Datum: end face of the gripper's motor case, on its axis; x across, z toward the fingers.
- Two of these stand face to face, 20 mm apart, and carry the linkage of a two-finger gripper.
- Case: M2.5 screws come through it at x = ±17, 12.5 mm from the middle plane. A round boss on the axis, 27 mm across and 9 mm high, reaches into the space of both parts.
- Pivot pins, 4 mm by 30 mm, pressed in: (±19, 37) and (±7, 57.5). Up to 400 N on each outer pin, shared by both parts.
- Drive nut: tongue 5.92 mm wide, 4 mm deep, square-ended, running between z = 19.7 and 46.3. It must be guided, and stopped 0.25 mm past the upper end against 200 N per part.
- Outer cover: three M3 screws at (±9, 34) and (0, 53); its inside is 16.9 mm from the middle plane. Half-width free: 22 mm up to z = 20, widening to 27 mm at z = 33.
- 800 a year.

Everything this part does lies in one plane, so it is a plate: 6061, 5 mm thick, laser cut, with the foot milled square, and the slot and the holes finished by machine: a laser's cut strays by about 0.1 mm, more than the slot's play. Two plates 20 mm apart make 30 mm, so the pins end flush, and 1.9 mm remains to the cover.

The foot is 42 mm wide, with a 21 mm notch, 10 mm high, that clears the boss. Two M2.5 threads, 7 mm deep, run up into its edge.

A 6 mm slot guides the tongue with 0.08 mm of play. Its upper end is the stop, at z = 46.5. A round-ended slot would catch the tongue on its corners, so the end is widened to 9 mm and meets it flat: 200 N on 5.92 × 4 mm is 8.4 MPa.

Pivot holes are reamed to 3.98 mm for a press fit. At least 3 mm of metal stays round them, and the outline tapers to 22 mm at the top.

CAD program (build123d, mm):

```python
"""Cheek. Side plate that carries the pivots; its slot guides the nut, and stops it past open.
The end face of the motor case lies at z = 124 here, and the middle plane at y = 0"""

import math
from build123d import *

PRESS = 0.02
CHEEK_THREAD = 7
CASE_END = 124
OUTER_PIVOT = (19, 161)
INNER_PIVOT = (7, 181.5)
OPEN = 54
SHUT = 2.8
PIVOT_D = 4
CHEEK_Y, CHEEK_T, CHEEK_SCREW_X, SHELL_SCREWS = 10, 5, 17, [(-9, 158), (9, 158), (0, 177)]
NUT_PIN_X = 8
NUT_TOP = 4
GUIDE_W = 6
OVERRUN = 0.25
SPINDLE_THREAD = 142.5
THRUST_TOP = 133
SWING = (OPEN - SHUT) / 2
NUT_STROKE = 2 * (OUTER_PIVOT[0] - NUT_PIN_X) * math.tan(math.radians(SWING))
PITCH = {2: 0.4, 2.5: 0.45, 3: 0.5, 5: 0.8, 6: 1, 10: 0.75, 12: 0.75, 16: 1.5}
FLIP = Rot(180, 0, 0)


def under(places):
    return [p * FLIP for p in places]


def chamfered(profile):
    """The corners (r, z) of a profile whose points may carry a chamfer as a third number."""
    points = []
    for before, (r, z, *size), after in zip(profile[-1:] + profile[:-1], profile, profile[1:] + profile[:1]):
        for other in (before, after) if size else ():
            share = size[0] / math.dist((r, z), other[:2])
            points.append((r + (other[0] - r) * share, z + (other[1] - z) * share))
        if not size and (r, z) not in points:
            points.append((r, z))
    return points


def half_section(profile):
    with BuildSketch(Plane.XZ) as sketch:
        with BuildLine():
            Polyline(*chamfered(profile), close=True)
        make_face()
    return sketch.sketch


def turned(profile):
    with BuildPart() as part:
        revolve(half_section(profile), Axis.Z)
    return part.part


def blind_thread(d, depth):
    core, end = (d - PITCH[d]) / 2, -depth - 2 * PITCH[d]
    return turned([(0, 0), (d / 2, 0), (d / 2, -depth), (core, -depth), (core, end), (0, end)])


CHEEK_SIDE = [(10.5, THRUST_TOP + 1), (10.5, CASE_END), (21, CASE_END), (21, 146), (24, 157), (24, 167), (11, 187)]
CHEEK_OUTLINE = CHEEK_SIDE + [(-x, z) for x, z in CHEEK_SIDE[::-1]]
PIVOTS = [(side * x, z) for x, z in (OUTER_PIVOT, INNER_PIVOT) for side in (1, -1)]
NUT_Z = OUTER_PIVOT[1] + NUT_STROKE / 2  # its pins, with the fingers open
GUIDE_FROM, GUIDE_TO, STOP_RELIEF = SPINDLE_THREAD, NUT_Z + NUT_TOP + OVERRUN, 3


def across(y):
    """Sketch plane for outlines (x, z); it extrudes toward -y."""
    return Plane.XZ.offset(-y)


with BuildPart() as cheek:
    with BuildSketch(across(CHEEK_Y + CHEEK_T)):
        Polygon(*CHEEK_OUTLINE, align=None)
        with Locations(*PIVOTS):
            Circle((PIVOT_D - PRESS) / 2, mode=Mode.SUBTRACT)
        with Locations(*SHELL_SCREWS):
            Circle(1.5, mode=Mode.SUBTRACT)
        with Locations((0, GUIDE_FROM)):
            Circle(GUIDE_W / 2, mode=Mode.SUBTRACT)
            Rectangle(GUIDE_W, GUIDE_TO - GUIDE_FROM, align=(Align.CENTER, Align.MIN), mode=Mode.SUBTRACT)
        with Locations((0, GUIDE_TO - STOP_RELIEF / 2)):
            SlotCenterToCenter(GUIDE_W, STOP_RELIEF, mode=Mode.SUBTRACT)
    extrude(amount=CHEEK_T)
    with Locations(*under([Pos(x, CHEEK_Y + CHEEK_T / 2, CASE_END) for x in (CHEEK_SCREW_X, -CHEEK_SCREW_X)])):
        add(blind_thread(2.5, CHEEK_THREAD), mode=Mode.SUBTRACT)

result = cheek.part
```
